- Job: keep water out of a motor's connector box, where it stands on the flat top of the frame.
- Datum: the centre of the four box screws, M3, at the corners of a 34 mm square.
- Box foot: reaches 22.6 mm to each side and to the rear, 24.8 mm to the front; corner radius 3.5 mm, walls 2.5 mm thick. A post of about 8 mm surrounds each screw.
- The screw holes are open to the weather at the top of the box.
- Four metal ribs inside the box stop it 0.8 mm above the frame. At their feet they lie 17.4 to 20.3 mm to the sides and 6.8 to 9.2 mm to front and rear.
- IP65 hosing; the frame reaches about 100 °C.
- 20,000 a year.

Water has two ways in: under the wall, and down the screw holes. One flat gasket closes both. Round the edge runs a band: at front and rear it is 3 mm wide, 2.2 mm of it under the wall and 0.8 mm showing outside, and at the sides it is 2.2 mm wide, 1.4 mm of it under the wall. Round each 3.4 mm screw hole is a 9.6 mm pad, joined to the band, so that water coming down a screw stops there.

With 2.2 mm under the wall at the sides too, the band's inner edge would lie 20.4 mm out. That is only 0.1 mm from the metal ribs, which must stand on the frame with no rubber under them, and it is too little: the gasket can shift 0.2 mm on its screws and a die-cut edge strays by about 0.25 mm, so some 0.3 mm of rubber could lie under a rib and hold the box up. At both sides the inner edge is therefore cut back to 21.2 mm, 0.9 mm from the ribs; 1.4 mm of the band still lies under the wall. The cut runs the whole way from pad to pad, because a 0.8 mm step between them would be too short to bend in a die's rule.

The sheet is 1 mm thick and, with the edge cut back, the ribs stop the box at 0.8 mm, a squeeze of 20% however hard the screws are driven. FKM stands the 100 °C frame for long periods. The shape is flat with plain edges, so a steel-rule die cuts it from sheet. Round front pads would stop 0.8 mm short of the front band, and that slot is too narrow for two rules about 0.7 mm thick, so each front pad runs straight forward into the band at its full 9.6 mm width. All four pads run straight out to the side bands too, which leaves square corners there for the rules in place of narrow points.

The part in build123d (millimetres):

```python
"""Box gasket."""

from build123d import *

CLEAR = {2: 2.4, 2.5: 2.9, 3: 3.4, 4: 4.5, 5: 5.5}
GASKET_T = 1
BOX_H = 32.2
BOX_R = 3.5
BOX_ROWS = [(0, 22.6, 24.8, 22.6), (4.5, 22.45, 24.6, 22.45), (18.5, 22, 22.2, 22), (BOX_H, 21.5, 21.5, 21.5)]  # height, half width, to front, to rear
BOX_LIP = 0.8
BOX_SCREW_PITCH = 34
BOX_M = 3
BOX_POST_D = 8
GASKET_INSET = 2.2
GASKET_RIB_EDGE = 21.2  # the inner edge at the sides, clear of the box's ribs
GASKET_PAD_D = BOX_POST_D + 1.6
GASKET_PAD_RUN = 6.5  # from the front screws into the front band


def corners(width, height):
    return [(x * width / 2, y * height / 2) for x, y in ((1, 1), (-1, 1), (-1, -1), (1, -1))]


BOX_SCREWS = corners(BOX_SCREW_PITCH, BOX_SCREW_PITCH)


def box_row(height, half, front, rear, inset=0):
    with BuildSketch(Plane.XY.offset(height)) as sketch:
        with Locations((0, (rear - front) / 2)):
            RectangleRounded(2 * (half - inset), front + rear - 2 * inset, max(BOX_R - inset, 1.5))
    return sketch.sketch


with BuildPart() as gasket:
    with BuildSketch() as sketch:
        add(box_row(*BOX_ROWS[0], -BOX_LIP))
        add(box_row(*BOX_ROWS[0], GASKET_INSET), mode=Mode.SUBTRACT)
        Rectangle(2 * GASKET_RIB_EDGE, BOX_SCREW_PITCH, mode=Mode.SUBTRACT)
        with Locations(*corners(BOX_SCREW_PITCH + GASKET_PAD_D / 2, BOX_SCREW_PITCH)):  # the pads run straight out to the side bands
            Rectangle(GASKET_PAD_D / 2, GASKET_PAD_D)
        with Locations(*BOX_SCREWS[2:]):  # and the front two straight forward, with no slot
            Rectangle(GASKET_PAD_D, GASKET_PAD_RUN, align=(Align.CENTER, Align.MAX))
        with Locations(*BOX_SCREWS):
            Circle(GASKET_PAD_D / 2)
            Circle(CLEAR[BOX_M] / 2, mode=Mode.SUBTRACT)
    extrude(amount=GASKET_T)

result = gasket.part
```
